A slide-in power supply must stay in electrical contact with its steel bay, whose wall lies anywhere from 0 to 0.5 mm off the case. Two contacts reach out through windows in the 1 mm case wall, each 14.5 mm long in the sliding direction and 7 mm wide, with centres 11.2 mm apart; two 4 mm rivets sit 23 mm behind the windows' centres and 12 mm apart. The bay rubs over the contacts in both directions, and an insulating film lies 1 mm inside the wall, which they may touch but not push. Each unit has two of these pieces, so 400,000 a year.

Both contacts come from one strip of 301 spring steel, 0.3 mm thick, stamped in a progressive die. A base 9 x 19 mm takes both rivets, and two separate fingers, 4.6 mm wide, run forward from it, so that each finds the bay by itself.

Each finger rises through its window at 28 degrees to a crown of 8.5 mm radius and falls again at the same angle, so the bay can slide over it either way. The crown stands 1.2 mm proud, which leaves 0.7 mm of spring when the bay is farthest off.

From base to crown is 19 mm. Pressed flush, a finger pushes with 3 x 190,000 x 0.0104 x 1.2 / 19³ = 1 N, at about 280 MPa, low for this steel. The tip then sinks about 1.6 mm and just reaches the film.

CAD program (FreeCAD, mm):

```python
"""Earthing spring."""

import FreeCAD as App
import Part
from FreeCAD import Vector
from math import cos, radians, sin, tan

T = 1                                         # sheet
SPRING_T = 0.3
FINGER_W = 4.6
FINGER_PITCH = 11.2
FINGER_R = 8.5
FINGER_ANGLE = 28
CROWN_X, CROWN_OUT, FINGER_TIP = -1, 1.2, 4.6               # pressed flush, a tip sinks 1.6 and just reaches the film
EYELET_X = 23
EYELET_PITCH = 12
EYELET_HOLE = 4.2
ROOT_R = 1.5


def polar(centre, r, angle):
    """Point at distance r from centre, at an angle in degrees from +z towards +x."""
    return centre + Vector(r * sin(radians(angle)), 0, r * cos(radians(angle)))


# Two arched fingers that the bay's wall presses in; their crown across the width is left flat
z, wide, slope = -SPRING_T / 2, EYELET_PITCH + 7, tan(radians(FINGER_ANGLE))
apex = T + CROWN_OUT + z + (FINGER_R - z) * (1 / cos(radians(FINGER_ANGLE)) - 1)
end_x = EYELET_X + 4
tip = Vector(CROWN_X - FINGER_TIP, 0, apex - FINGER_TIP * slope)

# Centres of the bends at the crown and at the root of the fingers
crown = Vector(CROWN_X, 0, T + CROWN_OUT - SPRING_T - FINGER_R)
root = Vector(CROWN_X + (apex - z) / slope + (ROOT_R - z) * tan(radians(FINGER_ANGLE / 2)), 0, ROOT_R)

# Upper side from the flat end to the tip, then the lower side back
end_1, end_2 = Vector(end_x, 0, 0), Vector(end_x, 0, -SPRING_T)
tip_1, tip_2 = [polar(tip, r, -FINGER_ANGLE) for r in (SPRING_T / 2, -SPRING_T / 2)]
root_1 = [polar(root, ROOT_R, 180 + a) for a in (0, FINGER_ANGLE / 2, FINGER_ANGLE)]
crown_1 = [polar(crown, FINGER_R + SPRING_T, a) for a in (FINGER_ANGLE, 0, -FINGER_ANGLE)]
crown_2 = [polar(crown, FINGER_R, a) for a in (-FINGER_ANGLE, 0, FINGER_ANGLE)]
root_2 = [polar(root, ROOT_R + SPRING_T, 180 + a) for a in (FINGER_ANGLE, FINGER_ANGLE / 2, 0)]

profile = Part.Wire([
    Part.makeLine(end_1, root_1[0]),
    Part.Arc(*root_1).toShape(),
    Part.makeLine(root_1[2], crown_1[0]),
    Part.Arc(*crown_1).toShape(),
    Part.makeLine(crown_1[2], tip_1),
    Part.makeLine(tip_1, tip_2),
    Part.makeLine(tip_2, crown_2[0]),
    Part.Arc(*crown_2).toShape(),
    Part.makeLine(crown_2[2], root_2[0]),
    Part.Arc(*root_2).toShape(),
    Part.makeLine(root_2[2], end_2),
    Part.makeLine(end_2, end_1),
])
arch = Part.Face(profile).translated(Vector(0, -wide / 2, 0)).extrude(Vector(0, wide, 0))

plate = Part.makeBox(9, wide, 2 * apex, Vector(EYELET_X - 0.5 - 9 / 2, -wide / 2, -apex))
plate = plate.makeFillet(1, [e for e in plate.Edges if abs(e.tangentAt(e.FirstParameter).z) > 0.9])
fingers = [
    Part.makeBox(2 * EYELET_X, FINGER_W, 2 * apex, Vector(-EYELET_X, s * FINGER_PITCH / 2 - FINGER_W / 2, -apex))
    for s in (-1, 1)
]
eyelets = [
    Part.makeCylinder(EYELET_HOLE / 2, 4 * apex, Vector(EYELET_X, s * EYELET_PITCH / 2, -2 * apex))
    for s in (-1, 1)
]

result = arch.common(plate.multiFuse(fingers).removeSplitter().cut(eyelets)).removeSplitter()
Part.show(result)
```
